A drone's boom is a thin plastic shell round a carbon tube, and these parts hold the two together at seven places in each of two booms, 560 a year in all. With the tube's axis as datum, the tube, and the tail fitting that ends it, are 25 mm across; the shell is an oval 42 mm wide outside, reaching 27 mm up and 18 mm down, with a 0.8 mm wall. A seam tape 12 mm wide and 0.4 mm thick runs inside each flank at axis height, past six of the seven places but not the one at the boom's end. Two 4.2 mm power leads and thin signal cables pass side by side 17.5 mm above the axis, and at the boom's end a flat connector, 17.8 × 6.3 mm, sits at that height. Some stand in pairs under the leg clamps, 24 mm apart between centres, where a hard landing brings 245 N upward from a foot that lies 82 mm along the boom from the clamp's middle.

The shell cannot take a leg clamp's squeeze alone, so the former has to pass it to the tube. A flat plate does this, and one outline for all seven stations keeps 560 parts a year to a single laser job. I use 3 mm phenolic laminate, which bonds well and does not conduct if a lead chafes. That holds for clean edges only: the laser leaves char, which weakens the glue and can conduct, so rim, hole and slot are sanded clean before bonding.

The rim follows the inside of the shell with 0.05 mm for glue, and is relieved at both flanks for the seam tapes. At the boom's end, where no tape runs, the relief leaves 0.45 mm, which is filled with thickened epoxy. The tube's hole is 25.2 mm, enough to slide the plate along before bonding.

Above it an 18 × 6.5 mm slot passes the cables. The same slot holds the end connector with 0.2 mm of play, so the last plate needs no version of its own. The strip between slot and tube hole is 1.65 mm, the narrowest in the part.

The foot's lever tilts the clamp, so its two plates carry a couple of 245 × 82 / 24 = 837 N besides half of the 245 N each: up to 960 N from below on one, and 715 N from above on the other. From below that is 960 / (25 × 3) = 13 MPa on the tube. From above the clamp spreads its load over some 40 mm, so about 322 N fall on the bridge over the slot, which is 18 mm long and 5.4 mm deep: 322 × 18 / 8 = 724 N mm on 14.6 mm³, or 50 MPa, about half of the 100 MPa that such laminate bears in bending. On its way into the tube I count nothing on the 1.65 mm strip, which is too thin to bear it: the glue on the tube's two flanks, a quarter of the hole's edge each, takes the 715 N on 2 × 20 × 3 = 120 mm², or 6 MPa, where epoxy on clean edges bears some 15 MPa in shear.

The model, in FreeCAD:

```python
"""Former. z runs along the tube's axis, from the plate's middle, and y points up."""

import math
import FreeCAD as App
import Part
from FreeCAD import Vector

GLUE = 0.05
PLAY = 0.2
TUBE = (21, 27, 18, 2, 2.2)
BOOM_SKIN = 0.8
DRAFT = 0.04
SPINE_D = 25
FORMER_T = 3
WIRE_SLOT = (18, 6.5, 17.5)
SEAM_TAPE = (12, 0.4, 850)  # laps the seam between a boom's halves from inside


def curve(point, parts=6, n=4):
    """The smooth curve through point(0) to point(1), in equal stretches."""
    h = 1 / (parts * n)

    def way(v):
        a, b = max(v - 1e-3, 0), min(v + 1e-3, 1)
        return (point(b) - point(a)) * (h / (b - a))

    edges = []
    for a in range(0, parts * n, n):
        spline = Part.BSplineCurve()
        spline.interpolate(
            Points=[point((a + k) * h) for k in range(n + 1)],
            Parameters=[float(k) for k in range(n + 1)],
            InitialTangent=way(a * h),
            FinalTangent=way((a + n) * h),
        )
        edges.append(spline.toShape())
    return edges


def arch(half, high, full, way=1):
    """One half of a boom's section, from rim to rim; full is 2 for an ellipse and 6 for nearly square."""
    def point(t):
        c, s = way * math.cos(math.pi * t), abs(math.sin(math.pi * t))
        r = (abs(c) ** full + s**full) ** (-1 / full)
        return Vector((half - DRAFT * abs(high) * r * s) * r * c, high * r * s, -FORMER_T / 2)
    return curve(point, 4, 6)


def boom_plate(wall=0.0):
    """A plate with the boom's straight section, inside a wall."""
    half, up, down = (v - wall for v in TUBE[:3])
    above, beneath = TUBE[3:]
    outline = Part.Wire(arch(half, up, above) + arch(half, -down, beneath, -1))
    return Part.Face(outline).extrude(Vector(0, 0, FORMER_T))


def seam_room(more=0.0):
    """The room that the tapes inside both seams of a boom need."""
    high = SEAM_TAPE[0] + 4 * more
    band = Part.makeBox(100, high, FORMER_T, Vector(-50, -high / 2, -FORMER_T / 2))
    return band.cut(boom_plate(BOOM_SKIN + SEAM_TAPE[1] + more))


def slot(width, height, y):
    """A slot with round ends, through the plate."""
    r, z = height / 2, -FORMER_T / 2
    x = width / 2 - r
    outline = Part.Wire([
        Part.LineSegment(Vector(-x, y - r, z), Vector(x, y - r, z)).toShape(),
        Part.Arc(Vector(x, y - r, z), Vector(x + r, y, z), Vector(x, y + r, z)).toShape(),
        Part.LineSegment(Vector(x, y + r, z), Vector(-x, y + r, z)).toShape(),
        Part.Arc(Vector(-x, y + r, z), Vector(-x - r, y, z), Vector(-x, y - r, z)).toShape(),
    ])
    return Part.Face(outline).extrude(Vector(0, 0, FORMER_T))


former = boom_plate(BOOM_SKIN + GLUE)
former = former.cut(seam_room(GLUE))
former = former.cut(Part.makeCylinder((SPINE_D + PLAY) / 2, FORMER_T, Vector(0, 0, -FORMER_T / 2)))
former = former.cut(slot(*WIRE_SLOT))

result = former
Part.show(result)
```
